Part of a welded frame that carries a wire drum behind a travelling robot.
- It spans the 410 mm between two parallel cross members, which are 40 mm high, and is welded to both. Its top lies level with theirs.
- The drum, 262 kg, may rest on it alone at mid-span.
- In line with it, behind the rear cross member, a post holds the drum back. In a buffer stop the drum pushes that post with 8.2 kN, 230 mm above the frame's middle. The cross member resists in torsion, but do not count on it.
- Indoors, painted after welding.
- One per frame, 40 frames a year.

Square tube, 40 x 40 x 4 mm in S355, sawn to 410 mm, fits between the members and lies flush with them.

The resting drum is no trouble: 2,570 N x 410 / 4 gives 45 MPa. The crash decides the section. If this piece took all of it, 8.2 kN x 230 mm is 1.9 kN m, or about 325 MPa on a section modulus of 5.8 cm³. The pull along the tube adds 15 MPa. That is just under the 355 MPa yield, so mild steel would not do. In truth the cross member's torsion takes a share.

Both ends are shut by welding, so a 5 mm vent in the underside lets the hot air out. It sits at mid-length, away from the rear end where the crash moment enters.

CAD program (CadQuery, mm):

```python
"""Runner. ."""

import cadquery as cq

TUBE_VENT_D = 5  # in the underside of the tubes that are welded shut
TUBE = 40
TUBE_WALL = 4
TUBE_R = 6
CROSS_X = (-610, -160)
RUNNER_L = CROSS_X[1] - CROSS_X[0] - TUBE


def tube(width, height, wall, radius, length):
    outer = cq.Workplane("YZ").rect(width, height).extrude(length).edges("|X").fillet(radius)
    inner = (
        cq.Workplane("YZ")
        .rect(width - 2 * wall, height - 2 * wall)
        .extrude(length)
        .edges("|X")
        .fillet(radius - wall)
    )
    return outer.cut(inner)


vent = (
    cq.Workplane("XY", origin=(RUNNER_L / 2, 0, -TUBE / 2))
    .circle(TUBE_VENT_D / 2)
    .extrude(TUBE_WALL)
)

result = tube(TUBE, TUBE, TUBE_WALL, TUBE_R, RUNNER_L).cut(vent)
```
